- Datum: floor, midway between a small rover's four wheels; x right, y front, z up; mm.
- Holds the battery from below and shields it from wheels and fingers. A technician removes it downward with a screwdriver, wheels in place.
- Battery: 18.5 in diameter, upright, central, underside z 9.4. A strip 4.5 wide on one side reaches x -11. A soft pad needs 2 beneath it.
- Frame: flat underside at z 33.5, with 1.4 holes at (±8, ±11), all four usable. The pad pushes down with 10 N.
- Gearboxes: x ±1.1 to ±11.1, y ±13 to ±25, z 14.5 to 32.5. Wheels are pressed on along x at y ±19, z 18.5, and that push must cross from one gearbox to its neighbour.
- Wheels: inner faces x ±14.3. Frame legs: beyond x ±10.9 where y passes ±6.5. Keep 4 clear of the floor.
- 10,000 a year, indoors.

The battery needs a closed container, and the gearboxes need something solid between them. One ABS moulding does both.

The cup has 1.8 mm walls and 0.2 mm of play round the battery at its floor. A channel on each side takes the strip. The outside stays about 1 mm from the wheels and ends 5.6 mm above the floor. Draft of 0.6° widens the cup upward, so it leaves the mould and the battery enters easily.

At front and rear a web carries a fin between the two gearboxes. The fin is 2.14 mm thick at its foot, which leaves 0.03 mm a side there, and it reaches y 21.5, past the axle. It therefore takes the push when wheels are pressed on.

A 1.8 mm flange meets the frame. Two 1.3 mm pegs locate it and two screws hold it, each pair on a diagonal, so the part fits either way round.

The model, in CadQuery:

```python
"""Cell saddle."""

import math
import cadquery as cq

DECK_Z = 49
DRAFT = 0.6  # degrees, on all tall moulded faces
LEAD_IN = 0.3
WALL = 1.8
BODY_Z = 33.5
CORNER_R = 1
WELL_DEPTH = 2
ROOF_T = 1.2
SCREW_HOLE_D = 2
SADDLE_SCREWS, SADDLE_PEGS = ([(way * 8, way * end * 11) for way in (1, -1)] for end in (1, -1))
CELL_D, CELL_L = 18.5, 36  # an 18350 with welded tabs, insulated and sleeved; the pad takes 0.5 more or less in length
STRIP_X = 11
STRIP_W = 4.5
PAD_T = 3
PAD_SQUEEZE = 1
CELL_PLAY, SADDLE_EDGE, SADDLE_X, SADDLE_Y = 0.2, 1.5, 10.4, 12.8
PEG_D, PEG_L = 1.3, 2
FIN_Y, FIN_Z, FIN_PLAY, WEB_T = 21.5, (15, 30.5), 0.03, 1.6  # a fin between each two gearboxes bears the push when the wheels are pressed on
BOARD_SUNK = 0.4
BOARD_Z = DECK_Z - BOARD_SUNK
MOTOR_X = 6.1
GEARBOX_T = 10
SLOPE = math.tan(math.radians(DRAFT))
OPENING_Z = BOARD_Z - WELL_DEPTH
ROOF_Z = OPENING_Z - ROOF_T
PAD_Z = ROOF_Z - CELL_L + PAD_SQUEEZE - PAD_T


def level(z):
    """A horizontal workplane at height z."""
    return cq.Workplane("XY", origin=(0, 0, z))


def round_cell(wall):
    """The room for the cell, with a channel on either side for its protection board, grown by a wall."""
    grown, floor = CELL_PLAY + wall, PAD_Z - wall
    height = BODY_Z - floor
    spread = height * SLOPE
    x, y, r = STRIP_X + grown, STRIP_W / 2 + grown, CELL_D / 2 + grown
    channel = level(BODY_Z).rect(2 * (x + spread), 2 * (y + spread)).extrude(-height, taper=DRAFT)
    cell = cq.Solid.makeCone(r, r + spread, height, pnt=cq.Vector(0, 0, floor))
    return cq.Workplane(obj=cell).union(channel)


def make_saddle():
    """The lower housing: a closed cup that holds the cell between the gearboxes, away from the wheels, with a fin between each two of them."""
    low, high = FIN_Z
    cup = round_cell(WALL).faces("<Z").edges().fillet(SADDLE_EDGE)
    flange = (
        level(BODY_Z)
        .rect(2 * SADDLE_X, 2 * SADDLE_Y)
        .extrude(-WALL)
        .edges("|Z")
        .fillet(CORNER_R)
    )

    half = MOTOR_X - GEARBOX_T / 2 - FIN_PLAY
    fins = (
        level(low)
        .rect(2 * half, 2 * FIN_Y)
        .extrude(high - low, taper=DRAFT)
        .faces(">Z")
        .edges("|Y")
        .chamfer(LEAD_IN)
        .cut(cq.Workplane("XY").box(4 * half, 2 * SADDLE_Y, 4 * high))
    )

    web_top = BODY_Z - WALL
    web_low = WEB_T / 2 - (web_top - low) * SLOPE
    webs = (
        cq.Workplane("XZ")
        .polyline([(-web_low, low), (web_low, low), (WEB_T / 2, web_top), (-WEB_T / 2, web_top)])
        .close()
        .extrude(SADDLE_Y, both=True)
    )

    # the lead-in chamfer of the cell's room
    mouth_r = CELL_D / 2 + CELL_PLAY + (BODY_Z - PAD_Z) * SLOPE
    mouth = cq.Solid.makeCone(mouth_r - 0.1, mouth_r + 0.5, 0.6, pnt=cq.Vector(0, 0, BODY_Z - 0.6))

    pegs = (
        level(BODY_Z)
        .pushPoints(SADDLE_PEGS)
        .circle(PEG_D / 2)
        .extrude(PEG_L)
        .faces(">Z")
        .edges()
        .chamfer(LEAD_IN)
    )
    screw_holes = level(BODY_Z).pushPoints(SADDLE_SCREWS).circle(SCREW_HOLE_D / 2).extrude(-WALL)

    return (
        cup.union(flange)
        .union(webs)
        .union(fins)
        .cut(round_cell(0))
        .cut(cq.Workplane(obj=mouth))
        .union(pegs)
        .cut(screw_holes)
    )


result = make_saddle()
```
